- Holds a brushed motor and the bearings of a geared rotor in the pod of a small quadcopter. 200,000 a year.
- Datum: rotor axis; x outward along the arm; z 0 on the pod's parting plane.
- Pod: three bosses, 4.4 mm across with pilot holes for 2.2 mm screws, tops at z 8.5, on a 9 mm radius at -90, 0 and 90 degrees from x.
- Motor: axis at x -15.44, face at z 8.5, shaft up. Can 20.4 mm across, with flats 15.4 mm apart facing along x. Boss 6.2 x 1.3 mm; two M2 holes 12.3 mm apart across the arm; four 3 mm vents at ±4.7, ±4.3 from its axis.
- Bearings: 3 x 6 x 2.5 mm, lower faces at z -3.5 and 13.4.
- Gear above: clear radius 11.3 mm from z 12 to 14.2, then 4.8 mm up to z 16.8.
- Pod cover: its 1.3 mm floor rests at x -22.1 on a seat at z 14.5; a 2.2 x 6.5 mm screw comes down through it and ends at z 9.3.
- Loads: lift 3 N, tooth force 3.6 N, motor 27 g.
- Can at perhaps 85 °C; gear grease.

The gears run well only if motor and rotor keep their distance, so one moulding carries both. It sits against a hot can and meets grease, which can crack stressed polycarbonate. I choose nylon with 30% glass, which is also stiff.

A 1.3 mm plate lies on the motor's face, and a 3 mm skirt round the can's nose stiffens its edge. The plate repeats the motor's four vents so that air can pass through.

The bearing tube is 8.6 mm across at the plate, which keeps it inside the gear's 4.8 mm radius, and tapers both ways for draft. Each seat is 6.2 mm wide with six small ribs that close to 5.91 mm. They crush as the bearing goes in, so they centre it without a machined bore. The seats open outward, each formed by a pin from its own mould half.

Each screw ear has a 1.5 mm deep cup that fits over its boss and locates the holder. A hollow post takes the cover's screw.

CAD program (FreeCAD, mm):

```python
"""Motor holder. Seats the motor's nose and carries the bearing tube."""

import math

import FreeCAD as App
import Part
from FreeCAD import Vector

ROTOR_SQUARE = 230
ARM = ROTOR_SQUARE / math.sqrt(2)  # centre to rotor shaft
CORE_DRAFT = 0.6  # ribs, bosses and bores
PILOT_D = 1.76
CLEAR_D = 2.4
BOSS_D = 4.4
FIT = 0.15  # a side, where one moulding sits in another
COVER_SCREWS = ((116.4, 9), (140.5, 14.5))  # distance from the craft's centre along the arm, and height of the boss; the second is the holder's
MODULE = 0.4
PINION_TEETH = 11
GEAR_TEETH = 66
MESH_PLAY = 0.04
CENTRES = MODULE * (PINION_TEETH + GEAR_TEETH) / 2 + MESH_PLAY
MOTOR_D = 20.4
MOTOR_FLATS = 15.4
MOTOR_Z = 8.5
MOTOR_BOSS_D = 6.2
MOTOR_HOLES = 12.3
MOTOR_VENTS, MOTOR_VENT_D = [(x, y) for x in (-4.7, 4.7) for y in (-4.3, 4.3)], 3  # through the motor's face and its holder
HOLDER_SKIRT, HOLDER_EAR_D, HOLDER_EAR_H = 3, 6.8, 1.5
PLATE, HOLDER_WALL, HOLDER_SCREW_R, HOLDER_SCREW_TURNS = 1.3, 1.2, 9, (-90, 0, 90)
BEARING_D, BEARING_H, BEARING_Z = 6, 2.5, (-3.5, 13.4)  # MR63, 3 x 6 x 2.5
SEAT_D, SEAT_RIB_D, SEAT_RIBS, SEAT_GRIP = 6.2, 0.9, 6, 0.09  # crush ribs centre and grip each bearing
TUBE_D = 8.6
TUBE_TOP = BEARING_Z[1] + BEARING_H


def polar(radius, degrees):
    return radius * math.cos(math.radians(degrees)), radius * math.sin(math.radians(degrees))


def lean(height, degrees=CORE_DRAFT):
    return abs(height) * math.tan(math.radians(degrees))


def drafted(grown, z0, z1):
    """A prism that has the motor's outline at z0 and narrows toward z1."""
    return Part.makeLoft([motor_outline(grown, z0), motor_outline(grown - lean(z1 - z0), z1)], True, True)


def peg(d, z0, z1, at=(0, 0), draft=CORE_DRAFT):
    """A round boss or core pin, d across at z0, that narrows toward z1."""
    base, way, height = Vector(*at, z0), Vector(0, 0, z1 - z0), abs(z1 - z0)
    if draft:
        return Part.makeCone(d / 2, d / 2 - lean(height, draft), height, base, way)
    return Part.makeCylinder(d / 2, height, base, way)


def turned(*profile):
    """A body of revolution about z, from its (radius, z) corners."""
    points = [Vector(r, 0, z) for r, z in profile]
    face = Part.Face(Part.makePolygon(points + points[:1]))
    return face.revolve(Vector(0, 0, 0), Vector(0, 0, 1), 360)


def post(d, top, foot, at):
    """A plain boss that is d across at its free end."""
    return peg(d + 2 * lean(foot - top), foot, top, at)


def motor_outline(grown, z):
    """The motor's round with two flats and rounded corners, as a wire at height z."""
    radius, flat, corner = MOTOR_D / 2 + grown, MOTOR_FLATS / 2 + grown, 1 + grown
    x = flat - corner  # centres of the corner arcs
    y = math.sqrt((radius - corner) ** 2 - x ** 2)
    turn = math.degrees(math.atan2(y, x))
    up = Vector(0, 0, 1)
    return Part.Wire([
        Part.makeLine(Vector(flat, -y, z), Vector(flat, y, z)),
        Part.makeCircle(corner, Vector(x, y, z), up, 0, turn),
        Part.makeCircle(radius, Vector(0, 0, z), up, turn, 180 - turn),
        Part.makeCircle(corner, Vector(-x, y, z), up, 180 - turn, 180),
        Part.makeLine(Vector(-flat, y, z), Vector(-flat, -y, z)),
        Part.makeCircle(corner, Vector(-x, -y, z), up, 180, 180 + turn),
        Part.makeCircle(radius, Vector(0, 0, z), up, 180 + turn, 360 - turn),
        Part.makeCircle(corner, Vector(x, -y, z), up, 360 - turn, 360),
    ])


def bearing_seat():
    """The room for one bearing, from its mouth at z = 0 to its shoulder. Its ribs have a lead-in."""
    r = SEAT_RIB_D / 2
    seat = turned((0, 0), (SEAT_D / 2 + 0.2, 0), (SEAT_D / 2, 0.3), (SEAT_D / 2, BEARING_H), (0, BEARING_H))
    rib = turned((0, 0), (0.1, 0), (r, 0.6), (r, BEARING_H), (0, BEARING_H))
    for i in range(SEAT_RIBS):
        at = polar((BEARING_D - SEAT_GRIP) / 2 + r, i * 360 / SEAT_RIBS)
        seat = seat.cut(rib.translated(Vector(*at, 0)))
    return seat


def holder_bores():
    """The two bearing seats and the bore between their shoulders, as the upper and the lower core pin."""
    low, high = BEARING_Z
    upper = bearing_seat().rotated(Vector(0, 0, 0), Vector(1, 0, 0), 180).translated(Vector(0, 0, TUBE_TOP))
    upper = upper.fuse(peg(5.3, high, low + BEARING_H))
    return upper, bearing_seat().translated(Vector(0, 0, low))


top, motor, ears = MOTOR_Z + PLATE, (-CENTRES, 0), [polar(HOLDER_SCREW_R, turn) for turn in HOLDER_SCREW_TURNS]
cover_u, cover_z = COVER_SCREWS[1]
to_motor = Vector(*motor, 0)

plate = Part.Face(motor_outline(HOLDER_WALL + 0.2, MOTOR_Z)).extrude(Vector(0, 0, PLATE)).translated(to_motor)
holder = plate.multiFuse([
    Part.makeBox(8, 14, PLATE, Vector(-8, -7, MOTOR_Z)),
    peg(2 * (HOLDER_SCREW_R - 1), MOTOR_Z, top, draft=0),
    *[peg(HOLDER_EAR_D, MOTOR_Z, top, at, 0) for at in ears],
]).removeSplitter()

holder = holder.fuse(drafted(HOLDER_WALL + 0.2, MOTOR_Z, MOTOR_Z - HOLDER_SKIRT).translated(to_motor)).removeSplitter()
holder = holder.cut(drafted(FIT + 0.05, MOTOR_Z - HOLDER_SKIRT, MOTOR_Z).translated(to_motor))

holder = holder.multiFuse([
    peg(TUBE_D, MOTOR_Z, TUBE_TOP),
    peg(TUBE_D, MOTOR_Z, BEARING_Z[0]),
    *[
        peg(HOLDER_EAR_D, MOTOR_Z, MOTOR_Z - HOLDER_EAR_H, at, 0).cut(peg(BOSS_D + 2 * FIT, MOTOR_Z, MOTOR_Z - HOLDER_EAR_H, at, 0))
        for at in ears
    ],
    post(BOSS_D, cover_z, top, (cover_u - ARM, 0)),
]).removeSplitter()

for tool in [
    *holder_bores(),
    peg(PILOT_D, cover_z, MOTOR_Z, (cover_u - ARM, 0), 0),
    peg(MOTOR_BOSS_D + 0.1, MOTOR_Z, top, motor, 0),
    *[peg(CLEAR_D, MOTOR_Z, top, at, 0) for at in ears],
    *[peg(CLEAR_D, MOTOR_Z, top, (-CENTRES, s * MOTOR_HOLES / 2), 0) for s in (-1, 1)],
    *[peg(MOTOR_VENT_D, MOTOR_Z, top, (x - CENTRES, y), 0) for x, y in MOTOR_VENTS],
]:
    holder = holder.cut(tool)

result = holder.removeSplitter()
Part.show(result)
```
